This shaft drives one wheel of a pool cleaner, and its outer end swings sideways by 2.4° to change gears while turning. Distances run outward from the swing centre. There a gear's socket, 12.1 mm across with four slots 3.6 wide, drives the shaft. A bulkhead window 13.6 mm wide lies at 133.5 to 136 mm. A ball bearing, 12 x 21 x 5, sits at 136.9 to 141.9 in a sliding carrier, which opens outward to 18.8 mm. A fixed cover from 144.5 to 147 has a slot 17.5 wide, which must keep the shaft in. The wheel's teeth start at 151: module 1.25, 20°, for a 10-tooth pinion with 0.3 profile shift, reaching to 160. Peak torque is 0.23 N m and tooth force 39 N. Chlorinated water, no grease; 30,000 a year.

A long shaft that is wet all its life and carries little torque suits glass-filled PP: it is stiff, takes up almost no water and can be moulded with its pinion.

The inner end is an 11.6 mm ball cut to four lobes 3 mm wide, which drive in the slots yet let the shaft swing. The bar is also 11.6 across, so the bearing slides on over it. Its 12.06 mm seat is turned after moulding for a light press fit. An 18 mm collar locates the bearing and cannot pass the 17.5 slot.

A solid bar would sink and warp as it cooled. I core it from both sides to a 2.5 mm web with crossed ribs, in eight cells. The pinion has a 3.6 mm core hole, for the same reason. At its root, 9.75 mm across, 39 N acting 11.6 mm out gives 5 MPa.

Crossed ribs alone would leave the bar too weak. Where they run out to its edges, little but the web, 11.6 x 2.5 mm, would resist bending across it. The 39 N act 16.1 mm beyond the bearing's middle, which puts 600 N mm on the last such place, 132 mm out: that would be about 50 MPa, reversing at every turn, where I allow 20 in this plastic. So each side also has a rib 2 mm thick along its middle, from the web out to the bar's full 11.6 mm. That brings the stress down to 13 MPa.

The model, in build123d:

```python
"""Steering shaft, built along z, which runs outward. The swing centre is at z = -37.5 (BALL_X): add 37.5 to a z to get the distance from it."""

import math
from collections import namedtuple
from build123d import *

WALL = 2.5
DRAFT = 0.6
Teeth = namedtuple("Teeth", "module count shift backlash dedendum", defaults=(0.1, 1.25))
WHEEL_PINION = Teeth(1.25, 10, 0.3, 0.1, 1.4)
PRESSURE_ANGLE, ADDENDUM, TOOTH_DRAFT = 20, 1, 0.5
GEAR_W = 8
OUTER_BEARING = (12, 21, 5)
SEAT_PRESS = 0.06  # interference at the bearing seats, which are bored or turned after moulding
PINION_END_X = 122.5
PINION_CORE_D = 3.6
COLLAR_L = 2
BALL_X, BALL_D, LOBE_W = -37.5, 11.6, 3
LATTICE_X, LATTICE_CELLS = (-27, 97.4), 8
SPINE_W = 2  # rib along the middle of each side, which takes the bending across the web
STEER_BEARING_X = (99.4, 104.4)
STEER_COLLAR_D = 18
PLAN = Plane.XY
FRONT = Plane.XZ
ADD, CUT, KEEP = Mode.ADD, Mode.SUBTRACT, Mode.INTERSECT
SIDES = (-1, 1)
FAR = 200
Via = namedtuple("Via", "u v")


def polar(r, angle, centre=(0, 0)):
    return centre[0] + r * math.cos(math.radians(angle)), centre[1] + r * math.sin(math.radians(angle))


def lean(length, angle=DRAFT):
    return length * math.tan(math.radians(angle))


def outline(*points):
    """A closed sketch. A Via point bends its edge into an arc; a third number rounds that corner."""
    edges = []
    for k, start in enumerate(points):
        after, next_after = points[(k + 1) % len(points)], points[(k + 2) % len(points)]
        if isinstance(after, Via):
            edges.append(Edge.make_three_point_arc(start[:2], tuple(after), next_after[:2]))
        elif not isinstance(start, Via):
            edges.append(Edge.make_line(start[:2], after[:2]))
    with BuildSketch() as sketch:
        add(Face(Wire(edges)))
        for corner in (p for p in points if len(p) == 3):
            fillet(sketch.vertices().sort_by_distance((*corner[:2], 0))[0], corner[2])
    return sketch.sketch


def box(u0, u1, v0, v1, radius=0):
    corners = [(u0, v0), (u1, v0), (u1, v1), (u0, v1)]
    return outline(*[(*c, radius) if radius else c for c in corners])


def discs(d, *centres):
    with BuildSketch() as sketch:
        with Locations(*centres or [(0, 0)]):
            Circle(d / 2)
    return sketch.sketch


def slot(start, end, width):
    with BuildSketch() as sketch:
        SlotArc(Edge.make_line(start, end), width)
    return sketch.sketch


def around(sketch, count, start=0):
    with BuildSketch() as pattern:
        with PolarLocations(0, count, start):
            add(sketch)
    return pattern.sketch


def merged(*sketches, less=(), within=None):
    with BuildSketch() as sketch:
        add(sketches)
        if less:
            add(less, mode=CUT)
        if within:
            add(within, mode=KEEP)
    return sketch.sketch


def drafted(sketch, plane, start, end, angle=DRAFT):
    """The sketch extruded from start to end along the plane's normal; its sides lean in by the draft angle."""
    solids = []
    for face in sketch.faces():
        solid = Solid.extrude(face, (0, 0, abs(end - start)))
        if angle:
            solid = solid.draft([f for f in solid.faces() if abs(f.normal_at().Z) < 0.5], Plane.XY, angle)
        solids.append((solid if end > start else solid.mirror(Plane.XY)).moved(plane.offset(start).location))
    return Compound(solids)


def pad(sketch, plane, start, end, mode=ADD, angle=DRAFT):
    add(drafted(sketch, plane, start, end, angle), mode=mode)


def straight(sketch, plane, start, end, mode=ADD):
    extrude(plane.offset(start) * sketch, amount=end - start, dir=plane.z_dir, mode=mode)


def turned(*points, plane=PLAN, mode=ADD):
    """Revolves a half section, given as (radius, height), about the plane's normal."""
    revolve(plane.location * FRONT.location * outline(*points), Axis(plane.origin, plane.z_dir), mode=mode)


def gear_outline(teeth, phase=0, thinner=0.0, internal=False, root_radius=0.0):
    """Involute teeth, one of them at the phase angle. Internal: the room inside a ring gear, with a gap at that angle."""
    m, count, shift, backlash, dedendum = teeth
    alpha, pitch_r = math.radians(PRESSURE_ANGLE), m * count / 2
    base_r = pitch_r * math.cos(alpha)
    out, inward, play = (dedendum, ADDENDUM, -backlash) if internal else (ADDENDUM, dedendum, backlash)
    tip, root = pitch_r + m * (shift + out) - thinner, pitch_r + m * (shift - inward) - thinner
    thickness = m * (math.pi / 2 + 2 * shift * math.tan(alpha) - play) - 2 * thinner

    def half(r):
        at = math.acos(min(base_r / r, 1))
        return math.degrees(thickness / 2 / pitch_r + math.tan(alpha) - alpha - math.tan(at) + at)

    foot = base_r if base_r > root + 0.3 else root
    middle = (foot + tip) / 2
    points = []
    for k in range(count):
        for way in SIDES:
            at = lambda r: polar(r, phase + 360 * k / count + way * half(r))
            corner = (*at(root), root_radius) if root_radius else at(root)
            flank = [corner] * (foot > root) + [at(foot), Via(*at(middle)), at(tip)]
            points += flank[::-way]
    return outline(*points)


def toothed(teeth, start, end, phase=0, internal=False):
    """Long teeth with draft, from their thick start to their slim end; their size holds a gear's width from the end."""
    length = abs(end - start)
    spare = lean(max(length - GEAR_W, 0), TOOTH_DRAFT)
    if internal:
        return drafted(gear_outline(teeth, phase, spare - lean(length, TOOTH_DRAFT), True), PLAN, end, start, TOOTH_DRAFT)
    return drafted(gear_outline(teeth, phase, -spare), PLAN, start, end, TOOTH_DRAFT)


def lobes(width):
    root, tip = width / 2 + 0.1, width / 2 - 0.1
    return around(outline((0, -root), (BALL_D, -tip), (BALL_D, tip), (0, root)), 4)


r, seat, (seat_x, collar_x) = BALL_D / 2, (OUTER_BEARING[0] + SEAT_PRESS) / 2, STEER_BEARING_X
cell = (LATTICE_X[1] - LATTICE_X[0] - 2 * WALL) / LATTICE_CELLS
nodes = [LATTICE_X[0] + WALL + cell * k for k in range(LATTICE_CELLS + 1)]
ribs = merged(*[slot((-way * r, a), (way * r, b), 1.6) for a, b in zip(nodes, nodes[1:]) for way in SIDES])
spine = box(-SPINE_W / 2, SPINE_W / 2, nodes[0] - 1, nodes[-1] + 1)
pockets = merged(box(-r - 0.5, r + 0.5, nodes[0], nodes[-1]), less=[ribs, spine])
with BuildPart() as part:
    # ball end: four lobes drive the shaft and let it swing
    turned((0, BALL_X - r * 0.96), (r * 0.28, BALL_X - r * 0.96), Via(r, BALL_X), (r * 0.8, BALL_X + r * 0.6), (r * 0.8, LATTICE_X[0] - 2),
           (r - 0.6, LATTICE_X[0]), (0, LATTICE_X[0]))
    straight(lobes(LOBE_W), PLAN, -FAR, 0, KEEP)
    bar = outline(*[polar(r, 30 * k) for k in range(12)])
    straight(bar, PLAN, *LATTICE_X)
    pad(bar, PLAN, LATTICE_X[0], LATTICE_X[0] - 0.4, angle=84)
    # lead-in, seat and collar of the bearing, which goes on over the ball end
    turned((0, LATTICE_X[1] - 0.5), (r - 0.4, LATTICE_X[1] - 0.5), (r + 0.05, LATTICE_X[1] + 0.5), (seat, seat_x), (seat, collar_x),
           (seat + 1.2, collar_x), (STEER_COLLAR_D / 2, collar_x + 0.5), (STEER_COLLAR_D / 2, collar_x + COLLAR_L), (0, collar_x + COLLAR_L))
    add(toothed(WHEEL_PINION, collar_x + COLLAR_L, PINION_END_X))
    for side in SIDES:
        pad(merged(*[f for f in pockets.faces() if f.area > 6]), FRONT, side * (r + 0.5), side * WALL / 2, CUT, 1)
    pad(discs(PINION_CORE_D), PLAN, PINION_END_X, LATTICE_X[1], CUT, 0.5)

result = part.part
```
